This plate closes the front of a fan tray that works at -5 to 45 °C, and carries its handle, which must lift the 3.2 kg tray held level (6 Nm at the plate) and bear a 200 N pull; 10,000 are needed a year. From the tray's centreline, its underside and the plate's front, it fits a 1 mm sheet pan, 304 mm wide inside, its left wall only 34 mm high at the front, with M3 clearance holes in the floor at ±66 and ±110 mm, 9.5 back, and in the sides 8.5 back, at heights of 14.5 and 26.8 (left) or 23.8 mm (right). It takes M4 handle screws at ±56, 10.5 up; 6.1 mm bush necks at ±146, 21.5 up; a 5 mm button at -36.5 and a 3.1 mm light pipe at -26, both 24 up; and a seal on top, 38 up and 3 to 15 back, but beyond 144.5 mm right nothing may pass 31.

The 6 Nm bends the plate between handle and pan, so I use 2 mm DC01 steel and fold it into a channel: a top flange that also carries the seal, a bottom flange on the pan's floor, and an ear at each end inside the side walls, with 0.1 mm of play. The flanges are 15.5 mm deep, just enough for the seal's band.

At 10,000 a year a progressive die pays. The eight M3 threads are collars extruded from the sheet, 3.1 mm long, so no nuts are needed in places that a hand can't reach. The ears start 10 mm up, and a 2 mm relief parts them from the lugs below, so that they fold freely. The left ear ends at 33 mm, so that the same 2 mm parts it from the top flange's bend. At the full 34 mm of the pan's wall only 1 mm would be left, half the sheet's thickness and too narrow for a punch that is to last. The ear's upper screw sits at 26.8 mm, to meet the pan's hole.

The bush holes are 6 mm, for a press fit. They end where the ears' bends begin, and are drilled after forming, because a pierced hole would be pulled out of round. The plate is zinc plated and painted; the paint must be masked off under the seal, which has to conduct.

The part in CadQuery (millimetres):

```python
"""Faceplate. x runs from the tray's centreline and z from its underside; y = 0 lies 27.5 behind the plate's front."""

import math

import cadquery as cq

WIDTH = 306
HEIGHT = 38
FRONT = -27.5
PAN_T = 1
LOW_WALL = 31
NOTCH_X = 144.5  # faceplate and rear wall step down here to the low wall: the key against the wrong way up
FACE_T, FACE_R, FACE_DEPTH, FACE_FLOOR = 2, 1, 15.5, 148.5  # thick enough to carry the tray level by its handle
EAR_LOW, EAR_TOPS, EAR_L, EAR_PLAY, EAR_RELIEF = 10, {-1: 33, 1: LOW_WALL}, 13, 0.1, 2  # left and right ear, inside the pan's walls; the left one ends a relief below the top flange's bend
FLOOR_SCREWS = [(x, -18) for x in (-110, -66, 66, 110)]
EAR_SCREW_Y, EAR_SCREW_LOW, EAR_SCREW_TOP = -19, 4.5, {-1: 6.2, 1: 7.2}  # two screws in each ear, so far from its edges
MARK_X, MARK_Z, MARK_L, MARK_W = [-100 + 43 * i for i in range(6)], 33.5, 2.5, 1
BEACON_X, STATUS_X, LAMP_Z, BEACON_D, STATUS_D, BEACON_PLAY = -36.5, -26, 24, 5, 3, 0.3
HANDLE_Z = 10.5
HANDLE_SCREW_X = 56
ROD_X = 146
ROD_Z = 21.5
BUSH_NECK = 6
M4_HOLE = 4.5
COLLAR_H = 1.1
SIDE = WIDTH / 2
INSIDE = SIDE - PAN_T
EAR_X = INSIDE - EAR_PLAY
FACE_BACK = FRONT + FACE_T
EAR_SCREWS = [(s, EAR_SCREW_Y, z) for s, top in EAR_TOPS.items() for z in (EAR_LOW + EAR_SCREW_LOW, top - EAR_SCREW_TOP[s])]
LAMP_WINDOWS = [(BEACON_X, BEACON_D + BEACON_PLAY), (STATUS_X, STATUS_D)]

bend, back = FACE_R + FACE_T, FRONT + FACE_DEPTH


def folded(workplane, edge, way, end):
    """Section of a flange bent back from the face at edge, towards way, and reaching to y = end."""
    centre, k = FRONT + bend, math.sqrt(0.5)
    return (
        workplane.moveTo(FRONT, edge)
        .threePointArc((centre - k * bend, edge + way * k * bend), (centre, edge + way * bend))
        .lineTo(end, edge + way * bend)
        .lineTo(end, edge + way * FACE_R)
        .lineTo(centre, edge + way * FACE_R)
        .threePointArc((centre - k * FACE_R, edge + way * k * FACE_R), (FACE_BACK, edge))
        .close()
    )


plate = cq.Workplane("XY", origin=(0, FRONT, PAN_T + bend)).box(
    2 * (EAR_X - bend), FACE_T, HEIGHT - PAN_T - 2 * bend, centered=(True, False, False)
)
lugs = cq.Workplane("XY", origin=(0, FRONT, PAN_T + bend + 0.5)).box(  # lugs under the ears
    2 * EAR_X, FACE_T, EAR_LOW - EAR_RELIEF - PAN_T - bend - 0.5, centered=(True, False, False)
)
notch = cq.Workplane("XY", origin=(NOTCH_X, FRONT, LOW_WALL)).box(HEIGHT, FACE_T, HEIGHT, centered=False)
plate = plate.union(lugs).cut(notch)

# top flange
plate = plate.union(
    folded(cq.Workplane("YZ", origin=(-SIDE, 0, 0)), HEIGHT - bend, 1, back).extrude(SIDE + NOTCH_X)
)
# bottom flange
plate = plate.union(folded(cq.Workplane("YZ"), PAN_T + bend, -1, back).extrude(FACE_FLOOR, both=True))
# ears
for s, top in EAR_TOPS.items():
    ear = folded(cq.Workplane("YX", origin=(0, 0, EAR_LOW)), s * (EAR_X - bend), s, FRONT + EAR_L)
    plate = plate.union(ear.extrude(EAR_LOW - top))

# holes for the rods, the handle and the lamps
holes = (
    cq.Workplane("XZ", origin=(0, FACE_BACK, 0))
    .pushPoints([(-ROD_X, ROD_Z), (ROD_X, ROD_Z)])
    .circle(BUSH_NECK / 2)
    .pushPoints([(-HANDLE_SCREW_X, HANDLE_Z), (HANDLE_SCREW_X, HANDLE_Z)])
    .circle(M4_HOLE / 2)
)
for x, d in LAMP_WINDOWS:
    holes = holes.pushPoints([(x, LAMP_Z)]).circle(d / 2)
plate = plate.cut(holes.extrude(FACE_T))

# extruded collars, tapped M3, on the inner faces
plate = plate.union(
    cq.Workplane("XY", origin=(0, 0, PAN_T + FACE_T))
    .pushPoints(FLOOR_SCREWS)
    .circle(1.5 + FACE_T / 2)
    .extrude(COLLAR_H)
).cut(
    cq.Workplane("XY", origin=(0, 0, PAN_T))
    .pushPoints(FLOOR_SCREWS)
    .circle(1.5)
    .extrude(FACE_T + COLLAR_H)
)
for s, y, z in EAR_SCREWS:
    collar = cq.Workplane("YZ", origin=(s * (EAR_X - FACE_T), y, z)).circle(1.5 + FACE_T / 2).extrude(-s * COLLAR_H)
    bore = cq.Workplane("YZ", origin=(s * EAR_X, y, z)).circle(1.5).extrude(-s * (FACE_T + COLLAR_H))
    plate = plate.union(collar).cut(bore)

# marks
marks = (
    cq.Workplane("XY", origin=(0, FRONT, MARK_Z))
    .pushPoints([(x, 0) for x in MARK_X])
    .box(MARK_L, 0.4, MARK_W)
)
result = plate.cut(marks)
```
